The air cylinder of a dispense valve is open at the top, and your part closes it. It also backs the closing spring and holds the screw that limits the needle's lift.

Datum is the cylinder's top rim, 35 mm outside, with an M28 x 1.5 thread 11 mm deep. With the valve shut, the piston's top lies 36 mm below the rim. On it stands a spring of 20 mm outside diameter, 2.5 mm wire, 37 mm free length and 14.5 N/mm; it should press with about 160 N. The piston rises 3 mm, against an M6 screw on the axis that is set by hand and locked with a nut. The space above the piston must breathe. Air and resin together push up with 350 N at most. 12 a year.

The spring sets the depth. For 160 N it must be squeezed 160 / 14.5 = 11 mm, to 26 mm, so its seat lies 36 - 26 = 10 mm below the rim. That is how far the threaded plug goes in, which the 11 mm thread allows. A head 35 mm across and 6 mm thick stops on the rim, so the spring force repeats every time the cap is refitted.

The M6 thread runs through all 16 mm, long enough to hold the stop steady under repeated hits. Two 3 mm vents sit 10 mm from the axis. The spring's end coil covers their inner half and the rest stays open. A pin spanner fits the same holes, so the head needs no flats.

Everything but the vents is round, so it is turned from 6061 bar. The load of 350 N is small for an M28 thread. It is anodised black.

The model, in FreeCAD:

```python
"""Valve cap. z points up along the valve's axis from the middle of the valve's body, so the cylinder's top rim lies at z = 150."""

import math
import FreeCAD as App
import Part
from FreeCAD import Vector

PZ = Vector(0, 0, 1)
NZ = Vector(0, 0, -1)
BOTH = (-1, 1)
FINE = 1.5  # pitch of glands and large threads

CYLINDER_TOP = 150
CYLINDER_D = 35
CAP_THREAD = 28
CAP_IN = 10
CAP_HEAD_T = 6
VALVE_CAP_HOLES = [Part.makeCylinder(3 / 2, CAP_IN + CAP_HEAD_T, Vector(s * 10, 0, CYLINDER_TOP + CAP_HEAD_T), NZ) for s in BOTH]  # a pin spanner takes them too


def turn(*outline):
    """Revolves an outline of (radius, z) about z."""
    points = [Vector(r, 0, z) for r, z in outline]
    half = Part.Face(Part.makePolygon(points + points[:1]))
    return half.revolve(Vector(0, 0, 0), PZ, 360)


def threaded_end(d, pitch, tip, shoulder):
    """The outline of a male thread from its tip to a shoulder, with its chamfer and relief."""
    way, root = math.copysign(1, shoulder - tip), d / 2 - 0.75 * pitch
    relief = shoulder - way * 2 * pitch
    return [(root, tip), (d / 2, tip + way * 0.75 * pitch), (d / 2, relief), (root, relief), (root, shoulder)]


CAP_OUTSIDE = [
    *threaded_end(CAP_THREAD, FINE, CYLINDER_TOP - CAP_IN, CYLINDER_TOP),
    (CYLINDER_D / 2, CYLINDER_TOP),
    (CYLINDER_D / 2, CYLINDER_TOP + CAP_HEAD_T - 1),
    (CYLINDER_D / 2 - 1, CYLINDER_TOP + CAP_HEAD_T),
]
CAP_BORES = [Part.makeCylinder(6 / 2, CAP_IN + CAP_HEAD_T, Vector(0, 0, CYLINDER_TOP - CAP_IN), PZ)]

cap = turn((0, CYLINDER_TOP - CAP_IN), *CAP_OUTSIDE, (0, CYLINDER_TOP + CAP_HEAD_T))
for hole in CAP_BORES + VALVE_CAP_HOLES:
    cap = cap.cut(hole)

result = cap
Part.show(result)
```
